- Tows the moving end of a drag chain beside a router gantry, and leads the cables to it.
- Datum: the outer face of the gantry's left plate, the arm's fore-and-aft centre line on it, and the underside of the chain's end link.
- Plate: two M4 threads, 10 mm either side of the centre line and 16 mm above the datum level.
- Chain: runs fore and aft, centred 187 mm out. Its end link is 40 mm wide and 25 mm long up to its pivot, with a round end 10 mm beyond; the pivot lies 153 mm behind the centre line; two M4 screws 18 mm apart, 12 mm ahead of the pivot.
- Six cables, up to 6.7 mm thick, lie side by side; bends no tighter than 20 mm.
- A gusset stands 22 mm ahead of the centre line.
- Pull or weight of chain and cables: allow 5 N in any direction.
- Ten a year.

Cables need a smooth way to the chain, so the arm is a channel: it runs straight out, slants back at 35 degrees and ends in line with the chain. Its bends have a 35 mm radius on the centre line. It is 40 mm wide, like the chain, and clears the gusset by 2 mm.

At 187 mm out, 5 N gives 0.94 N m at the root. The floor, 10 mm thick, sees about 1.4 MPa even without its side ribs, which are 4 mm wide and 10 mm high and mainly keep the cables in.

A flange 8 mm thick and 24 mm high takes the two plate screws. Towing fore and aft pulls on one of them with 0.94 N m over 20 mm, or 47 N. The last 25.5 mm has no ribs, so the end link lies flat on it, over two M4 inserts. The ribs end 0.5 mm short of the link's front edge: right at it, they would leave no gap for the spread of a print.

PETG is enough for this. Printed on its floor, the channel needs no support.

The part in CadQuery (millimetres):

```python
"""Chain arm. A channel that leads the cables from the left plate, at x = 0, to the moving end of the drag chain. The top of its floor lies on z = 0."""

import math
import cadquery as cq

CLEAR = {2: 2.4, 3: 3.4, 4: 4.5, 5: 5.5, 6: 6.6}  # clearance holes
SPAN = 456
SIDE_T = 15
OUTER = SPAN / 2 + SIDE_T
CHAIN_W = 40
CHAIN_PITCH = 25
CHAIN_X = 430
CHAIN_MOVING = 225
CHAIN_HOLES = (18, 12)
ARM_Y, ARM_KNEE, ARM_ANGLE, ARM_R = 72, 35, 35, 35  # the arm that tows it
ARM_T, ARM_RIB, ARM_FLANGE, ARM_HOLES = 10, (4, 10), (8, 24), (20, 16)
ARM_GAP = 0.5  # between the ribs and the chain's end link
SIDES = (1, -1)  # right, then left

ARM_REACH = CHAIN_X - OUTER
ARM_TURN = (ARM_REACH - ARM_KNEE) * math.tan(math.radians(ARM_ANGLE))
ARM_INSERTS = [(s * CHAIN_HOLES[0] / 2 - ARM_REACH, CHAIN_MOVING - CHAIN_HOLES[1] - ARM_Y) for s in SIDES]

mouth = CHAIN_MOVING - CHAIN_PITCH - ARM_GAP - ARM_Y

# lengths that the two bends take from the straights beside them
bend_1 = ARM_R * math.tan(math.radians(ARM_ANGLE / 2))
bend_2 = ARM_R * math.tan(math.radians((90 - ARM_ANGLE) / 2))
cos_a, sin_a = math.cos(math.radians(ARM_ANGLE)), math.sin(math.radians(ARM_ANGLE))
lane = (
    cq.Workplane("XY")
    .moveTo(0, 0)
    .lineTo(-ARM_KNEE + bend_1, 0)
    .tangentArcPoint((-ARM_KNEE - bend_1 * cos_a, bend_1 * sin_a), relative=False)
    .lineTo(-ARM_REACH + bend_2 * cos_a, ARM_TURN - bend_2 * sin_a)
    .tangentArcPoint((-ARM_REACH, ARM_TURN + bend_2), relative=False)
    .lineTo(-ARM_REACH, mouth)
)

half = CHAIN_W / 2
inner = half - ARM_RIB[0]
arm = (
    cq.Workplane("YZ")
    .polyline([
        (-half, -ARM_T),
        (half, -ARM_T),
        (half, ARM_RIB[1]),
        (inner, ARM_RIB[1]),
        (inner, 0),
        (-inner, 0),
        (-inner, ARM_RIB[1]),
        (-half, ARM_RIB[1]),
    ])
    .close()
    .sweep(lane)
)
end = cq.Workplane("XY", origin=(-ARM_REACH, mouth, -ARM_T)).box(
    CHAIN_W, CHAIN_PITCH + ARM_GAP, ARM_T, centered=(True, False, False)
)
flange = cq.Workplane("XY", origin=(-ARM_FLANGE[0], 0, 0)).box(
    ARM_FLANGE[0], CHAIN_W, ARM_FLANGE[1], centered=(False, True, False)
)
arm = (
    arm.union(end)
    .union(flange)
    .copyWorkplane(cq.Workplane("YZ"))
    .pushPoints([(s * ARM_HOLES[0] / 2, ARM_HOLES[1]) for s in SIDES])
    .hole(CLEAR[4], ARM_FLANGE[0])
    .copyWorkplane(cq.Workplane("XY"))
    .pushPoints(ARM_INSERTS)
    .hole(5, ARM_T)
)

result = arm
```
